- Rear end of a robot joint's motor: holds the rotor's rear bearing and locates the joint on its link.
- Angles are seen from the rear; z = 0 is the link's face, the motor toward +z.
- Link: bore Ø49, six M3 on Ø56 from 0° that pass on into the motor housing, 3 mm dowel at 210° on Ø56.
- Motor housing: Ø63, bore Ø50.04, rear end at z = 5; two M2 screws on Ø56 at 150° and 330° hold it before mounting.
- Bearing 17 x 26 x 5 at z = 0 to 5. Its outer ring slides and is stopped at the rear by a 0.3 mm shim, bore 23, with 0.03 mm of play.
- Brake behind, at z = −2: three M2.5 on Ø35 from 90°.
- Three motor leads of 1.4 mm at x = −3, 0 and 3, y = 22.2, and the thermistor's two 0.6 mm wires at 290° on Ø44.4, in four silicone sleeves of 1.5 mm bore, 1.86 mm outside, glued into their holes.
- Load: up to 56 N m of torque and 100 N m of tilt.
- 600 a year.

The rotor runs true only if bearing and motor housing share an axis, so the Ø26.01 bearing seat and the Ø50 spigot are turned in one chucking. 6061-T6 is light and cuts quickly at 600 a year.

The flange is 5 mm thick, as wide as the bearing. Behind the seat a lip of 1.7 mm with a Ø23 bore carries the shim. A pilot of Ø48.97, 2 mm long, centres the joint in its link.

Torque crosses the faces by friction. Six M3 screws at about 3.3 kN give 6 × 3,300 × 0.15 × 0.028 = 83 N m, more than the 56 N m passed. Tilt pulls one screw with at most 4 × 100 / (6 × 0.056) = 1,190 N, so the faces stay shut. The dowel, pressed into the flange, sets the angle.

The two M2 heads are sunk 2.2 mm, just below the face; standing proud, they would keep the link from seating. The brake's threads run right through, with 3.2 mm of metal between them and the bearing seat.

CAD program (build123d, mm):

```python
"""Large end shield. Z is as in the brief. Link and M2 screws and the dowel are set by angles seen from the motor, so the dowel's 150 is 210 from the rear; brake and lead holes are set as seen from the rear."""

import math
from build123d import *

EDGE = 0.3  # lead-in on turned corners
SLIP = 0.03  # off a pilot's diameter
TIGHT = 0.01  # off the dowel's hole, for its press fit
FLOAT = 0.01  # round the rotor bearings' outer rings, which slide in by hand
SHIM, END_FLOAT = 0.3, 0.03  # the rotor runs between two shoulders; the shim is picked to leave this play
O_CORD = 1
BUSH_L = 4
CLEAR = {2: 2.4, 2.5: 2.9, 3: 3.4, 4: 4.5, 5: 5.5}
TUBE_STOP = 1
PHASES = (-3, 0, 3)
THERMISTOR_TURN = 290
LEAD_HOLE = 1.9


class Size:
    """One size of joint. Heights run along its axis from the mounting face toward the output"""

    def __init__(self, **sizes):
        self.__dict__.update(sizes)
        self.stack_z = self.winding_z + self.winding
        self.stack_top = self.stack_z + self.stack
        self.front_z = self.stack_top + self.winding + 1  # front rotor bearing
        self.spline_z = self.front_z + self.front_wall
        self.spline_top = self.spline_z + self.spline_w
        self.rim_z = self.spline_z + 3  # end of the motor housing
        self.shaft_top = self.spline_top + self.cam_hub_l
        self.cup_top = self.spline_top + self.cup_l
        self.clamp_z = self.cup_top - self.boss_t - self.clamp_t
        self.clamp_top = self.length - BUSH_L - 0.5
        self.tube_top = self.clamp_top - TUBE_STOP
        self.race_z = self.cup_top + 0.5
        self.race_top = self.race_z + self.race_w
        self.tie_z = self.race_top - self.m
        self.roller_z = self.race_z + self.roller_rise
        self.o_seat_d = self.o_ring + 2.2 * O_CORD
        self.brake_back = -self.pilot_l - self.brake_l
        self.through_spline = self.tie_pcd == self.spline_pcd  # the tie screws clamp the circular spline too


LARGE = Size(
    name="Large", length=82, case_d=63, motor_d=63, m=3, tie_pcd=54, tie_n=12, tie_l=45, mount_pcd=56, mount_depth=11,
    pilot_d=49, pilot_l=2, shield_t=5, spigot_l=1.5, front_wall=7.5, dowel=3, dowel_l=8, lead_r=22.2, lead_d=1.4,
    stator_d=50, stack=14, winding=4, winding_z=8, stator_bore=35, air_gap=0.6, rotor_bore=26, slots=18, poles=20,
    ball_bore=17, ball_d=26, ball_w=5, ball_shoulder=19.9, shaft_d=15, shaft_bore=9.5, tube_d=8, tube_bush_d=10, set_m=3, shim_bore=23,
    spline_d=60, spline_w=6.5, spline_pcd=54, teeth_d=43.2, cup_l=21.4, cam_hub_d=22, cam_hub_l=4.6,
    boss_d=27.2, boss_t=3, boss_bore=11, boss_pcd=19, cup_m=5, cup_screw_l=12, clamp_d=32, clamp_t=3, cup_room=46, o_ring=46.5,
    race_d=60, race_w=13, ring_d=42, roller=3.8, roller_rise=3.6, out_pcd=35, out_m=4, out_n=6, out_turn=30, out_depth=8, dowel_turn=180,
    brake_d=41, brake_l=17, brake_t=1.5, brake_pcd=35, brake_m=2.5, brake_screw_l=16,
    skin_d=69, face=11, bracket_wall=7, root=2, foot=43, foot_t=6, horn=20, stub=40, barrel=82.5, cap_screw=(-11, -15.5), foot_screw_z=-34, foot_screw_turn=60,
    rated=31, peak=49,
)
SHIELD_SINK, SHIELD_SINK_D = 2.2, 4.2
MOUNT_DOWEL_TURN = 150
FLIP = Rot(180, 0, 0)


def circle(pcd, count, first=0):
    """Evenly spaced points on a bolt circle."""
    turns = [math.radians(first + 360 * k / count) for k in range(count)]
    return [(pcd / 2 * math.cos(t), pcd / 2 * math.sin(t)) for t in turns]


def steps(start, *rounds):
    """Corners (radius, z) of a stepped outline that begins at start; each round is (diameter, the z that it reaches)."""
    corners = []
    for d, end in rounds:
        corners += [(d / 2, start), (d / 2, end)]
        start = end
    return corners


def half_section(outside, inside=None, edge=EDGE):
    """The sketch to revolve about Z, with its outer corners chamfered."""
    corners = outside + (inside or [(0, outside[0][1]), (0, outside[-1][1])])[::-1]
    points = []
    for k, corner in enumerate(corners):
        here = Vector(corner)
        back, ahead = Vector(corners[k - 1]) - here, Vector(corners[(k + 1) % len(corners)]) - here
        if edge and here.X > 0 and ahead.cross(back).Z > 0 and min(back.length, ahead.length) > 2.5 * edge:
            points += [here + back.normalized() * edge, here + ahead.normalized() * edge]
        else:
            points.append(here)
    return Plane.XZ * Face(Wire.make_polygon(points))


def rods(points, d, start, end, place=Location()):
    """Upright round bars: subtracted they are holes."""
    return [place * Solid.make_cylinder(d / 2, abs(end - start), Plane((x, y, min(start, end)))) for x, y in points]


def mount_screws(size):
    return circle(size.mount_pcd, 6)


def mount_dowel(size):
    return circle(size.mount_pcd, 1, MOUNT_DOWEL_TURN)


def shield_screws(size):
    return circle(size.mount_pcd, 2, 30)


def brake_screws(size):
    return circle(size.brake_pcd, 3, 90)


def lead_holes(size):
    return [(x, size.lead_r) for x in PHASES] + circle(2 * size.lead_r, 1, THERMISTOR_TURN)


size = LARGE

rear, top = Pos(0, 0, -size.pilot_l) * FLIP, size.shield_t + size.spigot_l
with BuildPart() as shield:
    outside = steps(-size.pilot_l, (size.pilot_d - SLIP, 0), (size.motor_d, size.shield_t), (size.stator_d, top))
    revolve(half_section(outside, steps(-size.pilot_l, (size.shim_bore, -SHIM - END_FLOAT), (size.ball_d + FLOAT, top))), Axis.Z)
    add(rods(mount_screws(size), CLEAR[size.m], 0, size.shield_t), mode=Mode.SUBTRACT)
    add(rods(shield_screws(size), CLEAR[2], 0, size.shield_t), mode=Mode.SUBTRACT)
    add(rods(shield_screws(size), SHIELD_SINK_D, 0, SHIELD_SINK), mode=Mode.SUBTRACT)
    add(rods(mount_dowel(size), size.dowel - TIGHT, 0, size.shield_t), mode=Mode.SUBTRACT)
    add(rods(brake_screws(size), size.brake_m, 0, -top - size.pilot_l, rear), mode=Mode.SUBTRACT)
    add(rods(lead_holes(size), LEAD_HOLE, 0, -top - size.pilot_l, rear), mode=Mode.SUBTRACT)

result = shield.part
```
